This is the centre piece of a 50 g toy quadcopter; we need 100,000 a year. Measure from the craft's centre at arm height, nose along +X, in mm.

- Arms: four 2.0 square carbon rods at 45° to the nose, inner ends 15.5 out. They must not roll or pull out. A landing lifts one arm with 5 N, 64 out.
- Cover: grips a 3.8 square sleeve round each rod, 20.5 to 27.5 out, free underneath.
- Board: 0.8 thick, underside at z = 3.2, 2.1 holes at (±7, ±16.5). Its switch, at x = -19.7, is pushed by thumb.
- Lamps: four, 5 in diameter, soldered under the board, pointing outward along ±X and ±Y; flange backs 7.8 out.
- Light fibres: two soft 3 mm ends per lamp, 16.2 out and 1.8 either side of its axis, splayed 20°.
- Battery tray: meets a flat underside at z = -3.8; 2.1 holes at (13.5, 6.8) and (-13.5, -6.8), in ears 1.0 thick.

Stock screws are 1.7 × 6.

Everything meets here, so I mould one piece in black nylon 6, with side cores for the four arm sockets.

Each socket is 12 mm deep. Six V ribs leave 1.8 mm between crests for the 2.0 mm rod; they crush as it is pressed in and stop it rolling. Two crossed ribs, 1.5 mm wide on average and 5.6 mm high, carry an arm's bending to the opposite arm. With 5 N on a lever of 49 mm they see about 31 MPa, before the 0.8 mm floor helps.

Board and fibres come in from above, so their seats open upward. Two board posts take screws and the other two have pins that guide the board down. Two rests support it beside the switch. Each lamp drops into a half-round saddle. The fibre seats have a stop that sets the gap to the lamp, and small teeth that hold the soft end while its glue sets.

The part in CadQuery (millimetres):

```python
"""Hub."""

import cadquery as cq
from math import copysign, cos, radians, sin, tan

QUARTERS = (0, 90, 180, 270)
ARM = 2
ARM_FROM = 15.5
ARM_GRIP, ARM_RIBS, CRUSH_R, LEAD_IN = 0.2, 1.2, 0.3, 1
WALL, PLAY, DRAFT = 0.8, 0.2, 1
SOCKET = ARM + PLAY + 2 * WALL
LED_D, LED_L = 5, 8.6  # T-1 3/4 lamp, wide enough to light both ends of a fibre
LED_FLANGE = 1
SCREW_L = 6
PILOT_D = 1.35
SLEEVE_FROM = 50.25
FIBRE_D, FIBRE_OFF, FIBRE_SPLAY, LIGHT_GAP = 3, 4.3, 20, 0.3
CLIP_L = 4.5
CLIP_R = SLEEVE_FROM - CLIP_L / 2
INNER_RUN = [(20, 28), (10.5, 0), (12, -53), (4, 0)]
HUB_R, FLOOR_TOP, FLOOR = 20.5, -3, WALL
FLOOR_UNDER, SOCKET_TO = FLOOR_TOP - FLOOR, 27.5
POST_D, POST_AT, PIN_POST_D, PIN_H, REST_D, REST_AT = 3.6, (7, 16.5), 3, 1.6, 2, (-18.5, 7.8)
RIB, RIB_TOP = 1.6, 2.6
SEAT_STOP, SEAT_FROM, SEAT_TO, SEAT_W, SEAT_TOOTH, SADDLE_L = 14.8, 17, 20, 2.9, 0.3, 4
EAR_AT = (13.5, 6.8)
EAR_T = 1
BOARD_Z = 3.2
SCREW_HOLE = 2.1
RIM = SOCKET / 2


def turned(x, y, angle):
    a = radians(angle)
    return cq.Vector(x * cos(a) - y * sin(a), x * sin(a) + y * cos(a), 0)


def track_end(start, heading, run):
    """End of a chain of straights and tangent bends."""
    for size, angle in run:
        if angle:
            centre = start + turned(heading.x, heading.y, 90) * copysign(size, angle)
            spoke = start - centre
            start = centre + turned(spoke.x, spoke.y, angle)
            heading = turned(heading.x, heading.y, angle)
        else:
            start = start + heading * size
    return start


CLIP_END = turned(CLIP_R - CLIP_L / 2, -FIBRE_OFF, 45)
FIBRE_END = track_end(CLIP_END, turned(-1, 0, 45), INNER_RUN)
DOME_R = FIBRE_END.x - (LED_D / 2 + LIGHT_GAP - FIBRE_END.y * sin(radians(FIBRE_SPLAY))) / cos(radians(FIBRE_SPLAY))
LED_R = DOME_R + LED_D / 2 - LED_L
POSTS = [(x * POST_AT[0], y * POST_AT[1]) for x in (1, -1) for y in (1, -1)]
SCREW_POSTS, PIN_POSTS = POSTS[::3], POSTS[1:3]
EARS = [(side * EAR_AT[0], side * EAR_AT[1]) for side in (1, -1)]


def flared(plane, origin, length, width, depth, angle):
    """Block that widens on all sides, with sharp corners"""
    grow = 2 * depth * tan(radians(angle))
    return (
        cq.Workplane(plane, origin=origin)
        .rect(length, width)
        .workplane(offset=depth)
        .rect(length + grow, width + grow)
        .loft()
    )


def arm_bore(depth):
    """Socket for an arm, from its floor along X. Six V ribs, whose crests crush before the wall yields, grip the rod and keep it from rolling"""
    crests = ARM - ARM_GRIP + 2 * CRUSH_R
    ribs = [(y * ARM_RIBS / 2, z * crests / 2) for y in (1, -1) for z in (1, -1)]
    ribs += [(crests / 2, 0), (-crests / 2, 0)]
    return (
        flared("YZ", (0, 0, 0), ARM + PLAY / 2, ARM + PLAY / 2, depth, 0.55)
        .cut(cq.Workplane("YZ").pushPoints(ribs).polygon(4, 2 * CRUSH_R).extrude(depth))
        .union(flared("YZ", (depth - LEAD_IN, 0, 0), ARM - PLAY, ARM - PLAY, LEAD_IN, 20))
    )


def about_z(part, angle):
    return part.rotate((0, 0, 0), (0, 0, 1), angle)


# Arm socket on a cored pedestal
arm = (
    cq.Workplane("XY", origin=(ARM_FROM - WALL, 0, FLOOR_TOP))
    .rect(SOCKET_TO - ARM_FROM + WALL, SOCKET + 0.05, centered=(False, True))
    .extrude(RIM - FLOOR_TOP, taper=0.6)
    .cut(
        cq.Workplane("XY", origin=(HUB_R, 0, FLOOR_TOP))
        .box(10, 2 * SOCKET, -RIM - FLOOR_TOP, centered=(False, True, False))
    )
    .cut(arm_bore(SOCKET_TO - ARM_FROM).translate((ARM_FROM, 0, 0)))
)
core = (
    cq.Workplane("XY", origin=(ARM_FROM, 0, FLOOR_UNDER))
    .rect(HUB_R - WALL - ARM_FROM, ARM, centered=(False, True))
    .extrude(-FLOOR_UNDER - RIM, taper=DRAFT)
)

# Saddle for the lamp
saddle = (
    cq.Workplane("XY", origin=(LED_R + LED_FLANGE + 0.05, 0, FLOOR_TOP))
    .rect(SADDLE_L, LED_D + 2 * WALL, centered=(False, True))
    .extrude(-FLOOR_TOP, taper=DRAFT)
    .cut(
        cq.Workplane("YZ", origin=(LED_R, 0, 0))
        .circle(LED_D / 2 + 0.15)
        .extrude(LED_FLANGE + SADDLE_L + 1)
    )
)

# Flared seats for both ends of a fibre: a stop sets the gap to the lamp, and teeth hold the end while its glue sets
stop_y = LED_D / 2 + PLAY
seat = (
    cq.Workplane("XY", origin=(0, 0, FLOOR_TOP))
    .polyline([
        (SEAT_STOP, -3.8), (SEAT_TO, -5.7), (SEAT_TO, 5.7), (SEAT_STOP, 3.8),
        (SEAT_STOP, stop_y), (SEAT_FROM, stop_y), (SEAT_FROM, -stop_y), (SEAT_STOP, -stop_y),
    ])
    .close()
    .extrude(FIBRE_D / 2 - FLOOR_TOP, taper=DRAFT)
)
teeth = (
    cq.Workplane("XY", origin=(0, 0, -FIBRE_D / 2))
    .pushPoints([(2.4, SEAT_W / 2), (2.4, -SEAT_W / 2)])
    .ellipse(2 * SEAT_TOOTH, SEAT_TOOTH)
    .extrude(FIBRE_D)
)
slot = (
    cq.Workplane("XY", origin=(0, 0, -FIBRE_D / 2))
    .rect(6, SEAT_W, centered=(False, True))
    .extrude(FIBRE_D)
    .cut(teeth)
)
slot_lead_in = flared(
    "XY", (0.3 + 5 / 2, 0, FIBRE_D / 2 - LEAD_IN), 5, SEAT_W - 2 * SEAT_TOOTH - 0.1, LEAD_IN, 30
)
for tool in (slot, slot_lead_in):
    for side in (1, -1):
        seat = seat.cut(about_z(tool, side * FIBRE_SPLAY).translate((FIBRE_END.x, side * FIBRE_END.y, 0)))

hub = (
    cq.Workplane("XY", origin=(0, 0, FLOOR_UNDER))
    .polygon(8, 2 * HUB_R, circumscribed=True)
    .extrude(FLOOR)
    .edges("<Z")
    .chamfer(FLOOR / 2)
)
for angle in QUARTERS:
    hub = (
        hub.union(about_z(arm, angle + 45))
        .cut(about_z(core, angle + 45))
        .union(about_z(saddle, angle))
        .union(about_z(seat, angle))
    )

# Crossed ribs carry each arm's bending to the opposite arm
rib = (
    cq.Workplane("XY", origin=(0, 0, FLOOR_TOP))
    .rect(2 * (ARM_FROM - PLAY), RIB)
    .extrude(RIB_TOP - FLOOR_TOP, taper=DRAFT)
)
for angle in (45, -45):
    hub = hub.union(about_z(rib, angle))

# Posts for the board, two with screws and two with pins that guide it down, and two rests beside its switch
rests = [(REST_AT[0], side * REST_AT[1]) for side in (1, -1)]
for points, diameter in ((SCREW_POSTS, POST_D), (PIN_POSTS, PIN_POST_D), (rests, REST_D)):
    hub = hub.union(
        cq.Workplane("XY", origin=(0, 0, FLOOR_TOP))
        .pushPoints(points)
        .circle(diameter / 2)
        .extrude(BOARD_Z - FLOOR_TOP, taper=DRAFT)
    )
hub = hub.cut(
    cq.Workplane("XY", origin=(0, 0, BOARD_Z))
    .pushPoints(SCREW_POSTS)
    .circle(PILOT_D / 2)
    .extrude(-SCREW_L)
)
hub = hub.union(
    cq.Workplane("XY", origin=(0, 0, BOARD_Z))
    .pushPoints(PIN_POSTS)
    .circle(SCREW_HOLE / 2 - 0.05)
    .extrude(PIN_H, taper=6)
)

# Bosses for the tray's screws
hub = hub.union(
    cq.Workplane("XY", origin=(0, 0, FLOOR_TOP))
    .pushPoints(EARS)
    .circle(POST_D / 2)
    .extrude(SCREW_L - FLOOR - EAR_T / 2, taper=DRAFT)
)
hub = hub.cut(cq.Workplane("XY").pushPoints(EARS).circle(PILOT_D / 2).extrude(10, both=True))

result = hub
```
